The lowest of five linked slats that aim a car vent's jet up and down must swing 30 degrees each way and carry a bright trim on its front edge. Measured from the duct's inner wall along the pivot axis, the outer wall stands 65.0 mm away and leans in by 0.1 mm for each millimetre of height. Both walls are about 2 mm thick, with open bearing notches 2.65 mm wide. A link 1.8 mm thick, with 2.45 mm holes, runs 0.5 mm from the inner wall and drives the slat 10 mm behind the axis. The next slat is 10.5 mm above. The trim is 3.3 mm wide and 3 mm high, with a groove 1.3 mm wide and 1.7 mm deep. A hand may push the slat's middle with 45 N. Production is 120,000 a year, at -30 to +80 °C.

A thin blade with small pins has to bear a hand's push, which points to glass-filled nylon, PA6-GF30. It is moulded with the parting through the pins, so they need no side cores.

The blade is 64 mm long and starts 0.25 mm from the inner wall. Its section tapers to 1.4 mm at the tail, 13 mm behind the axis. With the trim on, the chord exceeds the 10.5 mm pitch, so neighbouring slats overlap and guide the air.

The front is cut off 0.4 mm ahead of the axis. From there a tongue 1.2 mm thick and 1.6 mm high enters the trim's groove, with 0.1 mm for adhesive.

The inner tail corner is cut back to leave the link 0.15 mm, and a 2.2 mm crank pin crosses the cut-out. The outer tail slants to clear the leaning wall.

The end pins are 2.4 mm thick, but the cut front leaves only the rear 1.6 mm of each root joined to the blade, which lowers its section modulus from 1.36 to 0.64 mm³. Half the push on the outer one gives 22.5 N x 1.7 mm / 0.64 mm³ = 60 MPa. That is about half of the 110 MPa that this nylon bears when moist at room temperature, so the pin holds, but with less in hand at 80 °C.

The part in FreeCAD (millimetres):

```python
"""Bottom slat, in its place in the whole panel.

x = 0 is the panel's middle; the duct's inner wall stands at x = BAR_X.
make_slat builds the slat with its pivot on the x axis and its front toward +z;
the result is then tilted and moved to its place.
"""

import FreeCAD as App
import Part
from FreeCAD import Vector
from math import sqrt

PIN = 2.4
CRANK_PIN = 2.2
VENT_TILT, VENT_Y = 8, 53.5
OUTLET_SIDE = (83.2, -38.5, 180)
BAR_X = 17.5
SLAT_Z = -5
SLAT_PITCH = 10.5
SLAT_T = 2.6
SLAT_NOSE = 2.9
SLAT_TAIL = 13
SLAT_Y = -2 * SLAT_PITCH
SLAT_CRANK = 10
LINK_T = 1.8
TRIM_SEAT = 0.4
TONGUE_T = 1.2
TONGUE_H = 1.6
SLAT_POSE = -28
LIFT = 104.8


def rod(d, x0, x1, z=0):
    return Part.makeCylinder(d / 2, x1 - x0, Vector(x0, 0, z), Vector(1, 0, 0))


def blade(nose, tail, thick, thin=1.4):
    """The slat's section, nose toward +z."""
    front, back = nose - thick / 2, thin / 2 - tail
    a, b = Vector(0, -thick / 2, front), Vector(0, thick / 2, front)
    c, d = Vector(0, thin / 2, back), Vector(0, -thin / 2, back)
    wire = Part.Wire([
        Part.Arc(a, Vector(0, 0, nose), b).toShape(),
        Part.LineSegment(b, c).toShape(),
        Part.Arc(c, Vector(0, 0, -tail), d).toShape(),
        Part.LineSegment(d, a).toShape(),
    ])
    return Part.Face(wire)


def arc_x(side, y):
    x, apex, r = side
    return x - r + sqrt(r * r - (y - apex) ** 2)


SLAT_START, SLAT_LINK_X = BAR_X + 0.25, BAR_X + 0.5


def slat_end(y):
    return round(arc_x(OUTLET_SIDE, y + 2.6) - 0.25, 1)


def make_slat(y):
    """The outermost slat of the row, at y; it ends in a tongue for a bright trim."""
    end, shoulder = slat_end(y), SLAT_LINK_X + LINK_T + 0.15

    # the tail is cut back for the link, and for the slanting wall
    points = [
        (SLAT_START, 4),
        (SLAT_START, -5),
        (shoulder, -5),
        (shoulder, -SLAT_TAIL - 1),
        (end - 2.6, -SLAT_TAIL - 1),
        (end, -1.5),
        (end, 4),
        (SLAT_START, 4),
    ]
    profile = Part.makePolygon([Vector(x, -SLAT_T, z) for x, z in points])
    outline = Part.Face(profile).extrude(Vector(0, 2 * SLAT_T, 0))
    seat = Part.makeBox(end, 4, 4 - TRIM_SEAT, Vector(0, -2, TRIM_SEAT))
    tongue = Part.makeBox(
        end - SLAT_START - 3, TONGUE_T, TONGUE_H,
        Vector(SLAT_START + 1.5, -TONGUE_T / 2, TRIM_SEAT),
    )

    slat = blade(SLAT_NOSE, SLAT_TAIL, SLAT_T).extrude(Vector(end, 0, 0))
    slat = slat.common(outline).cut(seat)
    slat = slat.fuse(tongue)
    slat = slat.fuse(rod(PIN, BAR_X - 1.8, SLAT_START))
    slat = slat.fuse(rod(PIN, end, arc_x(OUTLET_SIDE, y) + 2.2))
    slat = slat.fuse(rod(CRANK_PIN, SLAT_LINK_X, shoulder + 5, -SLAT_CRANK))
    return slat.removeSplitter()


result = (
    make_slat(SLAT_Y)
    .rotated(Vector(0, 0, 0), Vector(1, 0, 0), SLAT_POSE)
    .translated(Vector(0, VENT_Y + SLAT_Y, SLAT_Z))
    .rotated(Vector(0, 0, 0), Vector(1, 0, 0), -VENT_TILT)
    .translated(Vector(0, 0, LIFT))
)
Part.show(result)
```
